We need the piece that holds a wheel gearmotor in the side wall of a robotic mower's closed chassis. 60,000 a year.

Measure from the gearbox's front face, z outward.
- Gearbox: 42 mm across, with a pilot 22 mm in diameter and 2 mm high. Four M4 threads on a 35 mm circle, on the diagonals. A 12 mm shaft turns at 32 rpm.
- Chassis: seat face at z = 4, bore 48.2 mm, four screw bosses on a 42.5 mm square.
- Wheel: its inner face is at z = 22.

The motor reacts with up to 6 N·m. The wheel can load the shaft with 90 N, 43 mm out from the gearbox face. Wet grass and rain (IPX4) reach the outside; the inside must stay dry.

The mount must centre the gearbox, carry its torque and seal twice: round the shaft and against the chassis. One PA6-GF30 moulding does all of it.

A 48 mm spigot enters the chassis bore and takes the radial load. A flange 56.5 mm square and 4 mm thick lies on the seat. Its four screws stand 30 mm from the axis, so 6 N·m puts 50 N on each. The gearbox hangs on a 3 mm floor; its screws, at 17.5 mm, see 86 N each.

Under the flange, a groove 1.5 mm deep squeezes a 2 mm O-ring by 25%. A collar out to z = 10 holds a 12 × 22 × 7 mm lip seal. Rubber-covered seals of this size are made 0.15 to 0.3 mm over 22 mm, to be pressed into a 22 mm bore. The bore is therefore 22.0 mm: at 21.8 mm the fit would be 0.35 to 0.5 mm tight, 0.2 mm too much. The same collar locates on the gearbox pilot, so seal and shaft share a centre. The 43 mm recess round it leaves room for sealing washers under the gearbox screws. The collar ends 12 mm short of the wheel.

CAD program (CadQuery, mm):

```python
"""Motor mount."""

import math
import cadquery as cq

CLEAR_D = 4.3
M4_CLEAR_D = 4.5
GEAR_FACE_X = 128
GEAR_PILOT_D = 22
GEAR_PCD = 35
MOUNT_X, MOUNT_SPIGOT, MOUNT_PITCH, MOUNT_THICK, MOUNT_FLANGE = 132, 48, 42.5, 3, 4
MOUNT_GROOVE = (2.8, 1.5)


def slope(degrees):
    return math.tan(math.radians(degrees))


def turned(*corners):
    """A polygon revolved about Z; its corners are (radius, height)."""
    return cq.Workplane("XZ").polyline(corners).close().revolve(360, (0, 0), (0, 1))


def peg(d, root, tip, draft=1.0):
    """A drafted boss or pocket, d across at its tip."""
    root_radius = d / 2 + abs(tip - root) * slope(draft)
    return turned((0, root), (root_radius, root), (d / 2, tip), (0, tip))


def make_motor_mount():
    """z points outward from the gearbox's face."""
    flange = MOUNT_X - GEAR_FACE_X
    spigot, seal = MOUNT_SPIGOT / 2, GEAR_PILOT_D / 2
    width, depth = MOUNT_GROOVE
    mount = (
        cq.Workplane("XY", origin=(0, 0, flange))
        .rect(MOUNT_PITCH + 14, MOUNT_PITCH + 14)
        .extrude(MOUNT_FLANGE)
        .edges("|Z")
        .fillet(7)
    )
    mount = mount.cut(peg(MOUNT_SPIGOT + 2 * width, flange, flange + depth, 3))
    # spigot in the chassis bore, and the groove's inner wall
    mount = mount.union(
        turned((0, 0), (spigot - 0.6, 0), (spigot - 0.05, 0.8), (spigot, flange + depth), (0, flange + depth))
    )
    mount = mount.cut(peg(2 * spigot - 5, flange + MOUNT_FLANGE, MOUNT_THICK))
    mount = mount.union(peg(2 * seal + 4.6, 1, 10))
    # seat on the gearbox pilot, and the seal's bore: the seal itself is made oversize
    mount = mount.cut(
        turned(
            (0, 0), (seal + 0.4, 0), (seal + 0.12, 0.4), (seal + 0.12, 2),
            (seal, 2.2), (seal, 9.4), (seal + 0.3, 10), (0, 10),
        )
    )
    gear_holes = (
        cq.Workplane("XY")
        .polarArray(GEAR_PCD / 2, 45, 360, 4)
        .circle(M4_CLEAR_D / 2)
        .extrude(MOUNT_THICK)
    )
    flange_holes = (
        cq.Workplane("XY", origin=(0, 0, flange))
        .rarray(MOUNT_PITCH, MOUNT_PITCH, 2, 2)
        .circle(CLEAR_D / 2)
        .extrude(MOUNT_FLANGE)
    )
    return mount.cut(gear_holes).cut(flange_holes)


result = make_motor_mount()
```
